Our robot's battery weighs 28 kg and must not slide about when the machine brakes or drops off a kerb. Bars above hold it down; you are designing what holds it sideways at the foot, one piece on each of its four sides.

The battery is 230 mm wide and 290 mm long. It stands on two cross bars, 12 mm above the hull's flat steel floor. The bars are 30 mm wide and 230 mm apart between centres, placed evenly under the battery's length. The two long bottom edges are rounded to 6 mm. In front, the floor stays flat for only 11 mm beyond the battery.

Allow for 5 g sideways on one piece. The battery is lowered in by hand from above. The same piece should serve all four sides: 400 a year.

A short upright bar on the floor is enough. It is sawn from 30 x 8 mm flat bar in S235, which welds to the steel floor, and needs no other work.

The 30 mm height reaches 18 mm up the battery. Past the 6 mm rounding, 12 mm of flat side still bears on it. A low stop also means that the battery only has to be lifted a little to come free.

It is 120 mm long, so on the long sides it fits between the two cross bars, which leave 200 mm. At 8 mm thick and set 1 mm off the battery, it takes 9 of the 11 mm of flat floor in front.

At 5 g the battery pushes with 28 × 9.81 × 5 = 1.37 kN. Acting at the very top, that bends the foot with 41 N m, or 32 MPa on 120 x 8 mm. The weld has an easy life.

The part in build123d (millimetres):

```python
"""Battery stop."""

from build123d import *

COARSE = {3: 0.5, 4: 0.7, 5: 0.8, 6: 1, 8: 1.25, 10: 1.5, 12: 1.75, 16: 2}
STOP_BAR = (120, 8, 30)


def pitch_of(holes):
    return holes.pitch or COARSE[holes.d]


def pocket(face, d, depth, spots=((0, 0),)):
    """Cuts round, flat-bottomed pockets down from a face."""
    with BuildSketch(face) as sketch:
        with Locations(*spots):
            Circle(d / 2)
    extrude(sketch.sketch, -depth, mode=Mode.SUBTRACT)


def drill(*patterns):
    """Cuts patterns of holes. A blind thread's core hole runs three pitches deeper."""
    for holes in patterns:
        pocket(holes.face, holes.d, holes.depth, holes.spots)
        if holes.kind == "blind tapped":
            pocket(holes.face, holes.d - pitch_of(holes), holes.depth + 3 * pitch_of(holes), holes.spots)
        if holes.head:
            pocket(holes.face, *holes.head, holes.spots)


def make_bar(size, *holes):
    with BuildPart() as part:
        Box(*size, align=(Align.CENTER, Align.CENTER, Align.MIN))
        drill(*holes)
    return part.part


result = make_bar(STOP_BAR)
```
